This cover closes the base of a guide robot. It is also the floor and back wall of the slot through which a lidar scans. Datum: the floor under the middle of the drive axle; x right, y rear, in mm.

- Lower covers: outline 494 x 640, corners R68, upper edge at 224.5, which leaves a seam of 0.5 under this cover.
- Lidar: axis at (0, -255), body 72 across, on a base 77 square whose top lies at 242. It needs at least 210 degrees free to the front, from 248 up.
- Nothing may stand above 275.
- Posts pass through: 16 across at (±125, -145), (±200, 30) and (±125, 215); 8 across at (±207, -144).
- Cables rise from (0, -20) and (72, -180) to a hole above (0, 5).
- Fixing points on the deck below: M4 at (±160, -85) and (±160, 235), each with a button head 2.2 high; M5, adjustable by 1.5, at (±80, -295), each with a button head 2.75 high on a washer 15 x 2. Spacers are cut to suit.
- Indoors, 200 a year, no budget for a two-sided mould.

At 200 a year and with a one-sided tool, 3 mm ABS is thermoformed over a raised form and then routed. All walls get 3 degrees of draft, and the upper edges are rounded.

The shape has two levels. The slot's floor lies at 246 mm, just under the scan. Behind it the cover rises to 272 mm and hides the cables and the thick posts; the thin ones stand in the slot, just in front of the wall. The rising wall runs back from the lidar as a vee and then straight out at y = -128. From the lidar's axis that leaves 180 + 2 x atan(127/247) = 234 degrees. A niche of 54 mm radius keeps the wall at least 18 mm off the lidar's body.

The router cuts 76 mm for the lidar, 20 mm for the thick posts and 10 mm for the thin ones, so no post touches the cover. One opening of 170 x 450 mm lets the cables up. The two front holes are 8 mm wide, so that the M5 points can still be adjusted. On a flat floor, though, their screws would stand in the lidar's field: washer and head would reach 246 + 2 + 2.75 = 250.75 mm, 2.75 mm above the limit of 248. So the floor is sunk by 3 mm round each of these two holes, and the heads end at 247.75 mm. Each sink is flat over 20 mm, of which the washer needs 15 + 2 x 1.5 = 18 mm when it is adjusted. Its sides slope at 45 degrees, so that the sheet draws into it and comes off the form. The spacers there are cut to end at 240 mm, under the sunk floor.

The M4 heads set the height of the raised level. At 273 mm they would reach 273 + 2.2 = 275.2 mm, 0.2 mm above the limit of 275; at 272 mm they end at 274.2 mm. Their four spacers are cut to end at 269 mm.

The part in CadQuery (millimetres):

```python
"""Base top."""

import cadquery as cq

WIDTH, CORNER_R = 494, 68
DEPTH = 640
WALL = 3
DRAFT = 3
HOOD_Z = 225
SLOT_Z = 246
PEDESTAL_Z = 272  # keeps the M4 heads on it under 275
NICHE_R, SLOT_WALL_X, SLOT_WALL_Y = 54, 200, -128
HOOD_OPENING, HOOD_OPENING_Y = (170, 450), 55
TAB_REACH = 22
TAB_HOLE = 8
TAB_SINK, TAB_SINK_D = 3, 20  # the floor is sunk round the front holes, which keeps their screws under the scan
POST_D = 16
PILLAR_D = 8
CLEAR = {3: 3.4, 4: 4.5, 5: 5.5, 6: 6.6}


def pair(x, *rest):
    return [(-x, *rest), (x, *rest)]


SLOT_POSTS = pair(125, -145) + pair(200, 30) + pair(125, 215)
PILLARS = pair(207, -144)
HOOD_SPACERS = pair(160, -85) + pair(160, 235)
FRONT_TAB_X = 80
TAB_INSET = WALL + TAB_REACH
FRONT_TABS = pair(FRONT_TAB_X, TAB_INSET - DEPTH / 2, 180)
LIDAR_Y, LIDAR_D = 65 - DEPTH / 2, 72


def base_plane():
    return cq.Workplane("XY", origin=(0, 0, HOOD_Z))


def holes(points, d):
    return base_plane().pushPoints([p[:2] for p in points]).circle(d / 2).extrude(PEDESTAL_Z - HOOD_Z)


def plan(inset):
    return (
        cq.Sketch()
        .rect(WIDTH - 2 * inset, DEPTH - 2 * inset)
        .vertices()
        .fillet(CORNER_R - inset)
        .reset()
    )


def pedestal_plan(inset):
    """The back wall of the lidar slot: a vee that leaves 234 degrees free, with a niche for the lidar."""
    vee = [
        (0, LIDAR_Y),
        (SLOT_WALL_X, SLOT_WALL_Y),
        (WIDTH, SLOT_WALL_Y),
        (WIDTH, DEPTH),
        (-WIDTH, DEPTH),
        (-WIDTH, SLOT_WALL_Y),
        (-SLOT_WALL_X, SLOT_WALL_Y),
        (0, LIDAR_Y),
    ]
    sketch = (
        plan(0)
        .polygon(vee, mode="i")
        .push([(0, LIDAR_Y)])
        .circle(NICHE_R, mode="s")
        .reset()
        .vertices()
        .filter(lambda v: v.Center().y < SLOT_WALL_Y + 1)
        .fillet(14)
        .reset()
    )
    if inset:
        outline = sketch.wires().val()
        return cq.Sketch().face(outline.offset2D(-inset)[0])
    return sketch


def hood(inset):
    tray = (
        base_plane()
        .placeSketch(plan(inset))
        .extrude(SLOT_Z - HOOD_Z - inset, taper=DRAFT)
        .faces(">Z")
        .edges()
        .fillet(6 - inset)
    )
    sink_r = TAB_SINK_D / 2 + 0.414 * inset  # keeps the wall even along the 45 degree slope
    for x, y, _ in FRONT_TABS:
        sink = cq.Solid.makeCone(
            sink_r, sink_r + 2 * TAB_SINK, 2 * TAB_SINK, pnt=cq.Vector(x, y, SLOT_Z - inset - TAB_SINK)
        )
        tray = tray.cut(cq.Workplane(obj=sink))
    return (
        base_plane()
        .placeSketch(pedestal_plan(inset))
        .extrude(PEDESTAL_Z - HOOD_Z - inset, taper=DRAFT)
        .faces(">Z")
        .edges()
        .fillet(6 - inset)
        .union(tray)
    )


def pedestal_openings():
    return (
        base_plane()
        .center(0, HOOD_OPENING_Y)
        .rect(*HOOD_OPENING)
        .extrude(PEDESTAL_Z - HOOD_Z)
        .edges("|Z")
        .fillet(20)
        .union(holes(SLOT_POSTS, POST_D + 4))
    )


def slot_openings():
    return holes([(0, LIDAR_Y)], LIDAR_D + 4).union(holes(PILLARS, PILLAR_D + 2))


cover = (
    hood(0)
    .cut(hood(WALL))
    .cut(pedestal_openings())
    .cut(slot_openings())
    .cut(holes(HOOD_SPACERS, CLEAR[4]))
    .cut(holes(FRONT_TABS, TAB_HOLE))
)

result = cover
```
